The right flank of a rink robot has a long opening, and this part screens the battery tray behind it from view, spray and knocks. It fastens to the top of a 30 mm wide frame rail with three M6 threads on its centre line, 250 mm apart; the tray runs from 30 mm ahead of the first thread to 22 mm behind the last and reaches 141 mm below the rail's top, the body shell's inner face stands 32 mm outboard of the rail's centre line, and the moving cutter guard comes within 23 mm inboard of it lower down. The rear tyre starts 130 mm behind the last thread; twenty a year are wanted, in black.

All the threads are on top of the rail, so the screen hangs from there as one folded sheet. Its upper flange lies on the rail, a face drops outside it, and a 24 mm lower flange turns inward to stiffen the free edge.

I take 2 mm aluminium 5052-H32, which bends without cracking at a 2 mm inner radius. Laser-cutting and bending need no special tool for 20 a year, and powder coat gives the black.

The outer face stands 19 mm from the rail's centre line, 13 mm inside the shell. It is 672 mm long, so it overlaps the tray by at least 50 mm at each end. It ends 177 mm below the rail's top, 36 mm lower than the tray. The lower flange stops 5 mm inboard of the centre line, 18 mm short of the cutter guard.

The part in build123d (millimetres):

```python
"""Sill. Closes the right-hand opening; it hangs on the rail by its upper flange.

x = 0 is the rail's centre line, with outboard toward -x; z = 0 is the rail's top; y runs to the tail, from 200 mm behind the first thread.
RAIL_BOTTOM, RAIL_TOP and the lower edge in SILL are heights over the ice.
"""

from build123d import *

CLEAR = {3: 3.4, 4: 4.5, 5: 5.5, 6: 6.6, 8: 9, 10: 11}
TUBE = 30
DEEP_TUBE = 80
RAIL_BOTTOM = 185
RAIL_TOP = RAIL_BOTTOM + DEEP_TUBE
SILL_BOLT_Y = (-200, 50, 300)
SILL = (-300, 372, 88, 2, 24)  # from y, to y, lower edge, thickness, lower flange


def rounded_outline(corners, plane=Plane.XY):
    """A sketch through (u, v, radius) corners."""
    with BuildSketch(plane) as sketch:
        Polygon(*[c[:2] for c in corners], align=None)
        for u, v, radius in corners:
            if radius:
                fillet(sketch.vertices().sort_by_distance((u, v, 0))[0], radius)
    return sketch.sketch


def holes(places, d, reach=None):
    """Through holes; a thread is drawn at its major diameter."""
    with Locations(*places):
        Hole(d / 2) if reach is None else Cylinder(d / 2, 2 * reach, mode=Mode.SUBTRACT)


def fold(corners, thickness, plane, width, bend=1):
    """Bent sheet: its outer face runs through the corners, the metal lies to the left of them, and each bend has so many thicknesses as its inner radius."""
    points = [Vector(c) for c in corners]
    lefts = [Vector(-(b - a).Y, (b - a).X).normalized() for a, b in zip(points, points[1:])]
    inner = [p + (a + b) * (thickness / (1 + a.dot(b))) for p, a, b in zip(points, lefts[:1] + lefts, lefts + lefts[-1:])]
    bends = [0] + [thickness] * (len(points) - 2) + [0]
    section = [(p.X, p.Y, (bend + 1) * r) for p, r in zip(points, bends)] + [(p.X, p.Y, bend * r) for p, r in zip(inner, bends)][::-1]
    extrude(rounded_outline(section, plane), amount=width / 2, both=True)


front, back, low, thickness, flange = SILL
out, top = -TUBE / 2 - 2 * thickness, thickness
with BuildPart() as sill:
    fold([(TUBE / 2 - 2, top), (out, top), (out, low - RAIL_TOP), (out + flange, low - RAIL_TOP)], thickness, Plane.XZ.offset(-(front + back) / 2), back - front)
    holes([(0, y, 0) for y in SILL_BOLT_Y], CLEAR[6], 10)

result = sill.part
```
